Behind the lid of a robot's cable box, a carrier holds a 72 x 54 mm circuit board, two cells in clips 30 mm wide, an earth bar 62 mm long and a cable clamp with M4 screws 34 mm apart, and it comes out with the lid through a mouth 124 mm wide with 10 mm corner radii. It hangs from the lid alone, by two M4 screws 93 mm apart and 12 mm above its underside, and has 3 mm of air below it and 165 mm of depth. Cable screens are earthed through it, a fitter may lean on its far end with 50 N, and the yearly need is 400.

An angle bent from one sheet does this: the foot carries the parts and a short leg meets the lid. Mild steel conducts, takes zinc and bends without cracking.

The sheet is 4 mm so that M3 and M4 threads can be tapped straight into it. Strength follows: 50 N at 156 mm over a section of 116 x 4 mm gives 7800 / 309 = 25 MPa.

The board lies in the middle with a clip on each side, which sets the width at 116 mm and leaves 4 mm each side in the mouth, but only 0.8 mm at its rounded lower corners. Earth bar and clamp lie behind them, so the foot is 160 mm long.

The leg is 21 mm high. Its screw holes, 12 mm up, keep the 7 mm heads just clear of the bend. The leg bears on the lid from 8 mm up, so the lever is only 4 mm and each screw sees about 1 kN, which an M4 carries.

The part in CadQuery (millimetres):

```python
"""Battery tray."""

import cadquery as cq

CLEAR = {3: 3.4, 4: 4.5, 5: 5.5, 6: 6.6, 8: 9, 10: 11, 16: 17.5}
CORNER = 4


def four(u, v, u0=0, v0=0): return [(u0 - u, v0 - v), (u0 + u, v0 - v), (u0 + u, v0 + v), (u0 - u, v0 + v)]


def pair(u, v=0): return [(-u, v), (u, v)]


BASE_CLAMP_PITCH = 17
BRACKET_T = 4
BOARD_X = 52
BOARD_BOLTS = four(17, 22)
CELL_L = 50
CELL_X = 42
CELL_Y = 43
TRAY_CLAMP_X = 148
BAR_X = 126
BAR_Y = -49
BAR_BOLTS = pair(27)
TRAY_BOLTS = pair(46.5, 12)

t, width, foot, leg = BRACKET_T, 116, 160, 21
foot_holes = ([(3, BOARD_X + u, v) for u, v in BOARD_BOLTS] + [(3, CELL_X + CELL_L / 2, v) for v in (-CELL_Y, CELL_Y)]
              + [(4, TRAY_CLAMP_X, v) for v in (-BASE_CLAMP_PITCH, BASE_CLAMP_PITCH)] + [(4, BAR_X + u, BAR_Y) for u, _ in BAR_BOLTS])
leg_holes = [(CLEAR[4], h, v) for v, h in TRAY_BOLTS]

part = (
    cq.Workplane("XZ")
    .polyline([(0, 0), (foot, 0), (foot, t), (t, t), (t, leg), (0, leg)])
    .close()
    .extrude(width / 2, both=True)
    .edges(cq.selectors.NearestToPointSelector((t, 0, t)))
    .fillet(t)
    .edges(cq.selectors.NearestToPointSelector((0, 0, 0)))
    .fillet(2 * t)
    .edges("(|Z and >X) or (|X and >Z)")
    .fillet(CORNER)
)
for d, along, across in foot_holes:
    part = part.cut(cq.Workplane("XY").center(along, across).circle(d / 2).extrude(t))
for d, along, across in leg_holes:
    part = part.cut(cq.Workplane("YZ").center(across, along).circle(d / 2).extrude(t))

result = part
```
